This member ties the two sides of a tracked chassis together at the rear and carries half the deck load. Measured from its middle, side beams 80 wide and 60 mm high butt against its front face at 440 mm each way. On its rear face stand 12 mm bearing plates at 388 and 492 mm, a 60 mm square brace at 352 mm, and 8 mm gearbox plates at 140 mm with gussets inboard of them. A 4 mm cap is welded over each end and closes the tube. Motors pass overhead, their undersides 40 mm above the beams' centre height, and the ends must stay within the tracks' outer edges at 555 mm. It takes 4.9 kN at mid-span, and 510 N m of racking at each beam when the chassis spins on the spot. Each bearing plate pushes it forward with 6.3 kN. It lives in mud and washing water; 1,000 are needed a year.

One straight tube can take every neighbour on a flat face, so I saw it from 40 x 60 x 4 mm S235 and stand it on edge. At 60 mm high it is flush with the side beams and stays 10 mm below the motors. Mid-span bending is 4.9 kN x 880 / 4 = 1,079 N m, which on about 10,300 mm³ gives 104 MPa. Racking bends it the weak way: 510 N m on about 8,100 mm³ is 63 MPa. Both leave room for shocks in a steel that yields at 235 MPa.

The length is 1,020 mm. The outer bearing plates end at 498 mm from the middle, so 12 mm remain beyond them for a weld. One 6 mm hole through the bottom wall, 10 mm from an end, lets out welding gas and water. It lies outboard of the side beam, where the deck load doesn't bend the tube.

The model, in FreeCAD:

```python
"""Rear member."""

import FreeCAD as App
import Part
from FreeCAD import Vector

WALL, TUBE_R, TUBE_H = 4, 8, 60
CROSS_W, REAR_L = 40, 1020
VENT_D = 6  # vents and drains


def rounded_bar(length, width, height, radius):
    bar = Part.makeBox(length, width, height, Vector(-length / 2, -width / 2, -height / 2))
    long_edges = [e for e in bar.Edges if e.BoundBox.XLength > length / 2]
    return bar.makeFillet(radius, long_edges)


DRAIN_AT = 10  # from a tube's welded end

member = rounded_bar(REAR_L, CROSS_W, TUBE_H, TUBE_R)
member = member.cut(rounded_bar(REAR_L, CROSS_W - 2 * WALL, TUBE_H - 2 * WALL, TUBE_R - WALL))

# beyond the side beam, where nothing bends it
drain = Part.makeCylinder(VENT_D / 2, TUBE_H, Vector(REAR_L / 2 - DRAIN_AT, 0, -TUBE_H))
member = member.cut(drain)

result = member
Part.show(result)
```
